This is the printed label on top of a disk drive. It carries the type, ratings and serial number, and it hides a seal over a screw that users must not open.

In mm, x from the drive's centre line and y from its front end, it sticks to two pieces of equal thickness on the lid:
- a metal foil with corners (-18,10.7), (26,10.7), (26,88), (20,93), (-1,93), (-1,116), (-7,120.3), (-37,120.3), (-37,27.5), (-28.5,17.3);
- a round seal, 21 across, centred on (12,106).

Cover the seal completely, and leave a visible edge of foil so that a slightly crooked label does not overhang it. Together with its adhesive the label may add 0.2 mm of height. It sees 5 to 55 °C and fingers, and no other load. We need 2,000,000 a year.

Printed polyester film, PET, takes handling and the temperature, and it is die-cut from a roll with its adhesive. At 0.1 mm it uses half of the height allowed.

The label is 59 mm wide and 105.3 mm long. Along the foil's outer edges it stays about 1.7 to 2.8 mm inside, which absorbs a crooked placing.

At the rear it runs on across the gap between foil and seal, and passes the seal's edge by at least 1.5 mm. The corner there has a 12 mm radius, which follows the round seal. Nobody can reach the screw without cutting or lifting the label. Polyester film is tough, though, and can be warmed and peeled off whole, so an undamaged label does not prove that the screw was left alone.

The other corners are rounded too, so that they do not lift, and the slanted front corner follows the foil's.

The model, in CadQuery:

```python
"""Top label."""

import cadquery as cq

LABEL = [(-16.5, 12.7, 8), (24.3, 12.7, 7), (24.3, 118, 12), (-34.7, 118, 7), (-34.7, 29, 8), (-27, 19.3, 30)]
LABEL_T = 0.1


def outline(corners):
    """A sketch through corners (x, y, radius)."""
    points = [c[:2] for c in corners]
    sketch = cq.Sketch().polygon(points + points[:1])
    for x, y, r in corners:
        if r:
            sketch = sketch.reset().vertices(cq.selectors.NearestToPointSelector((x, y, 0))).fillet(r)
    return sketch.reset()


result = cq.Workplane("XY").placeSketch(outline(LABEL)).extrude(LABEL_T)
```
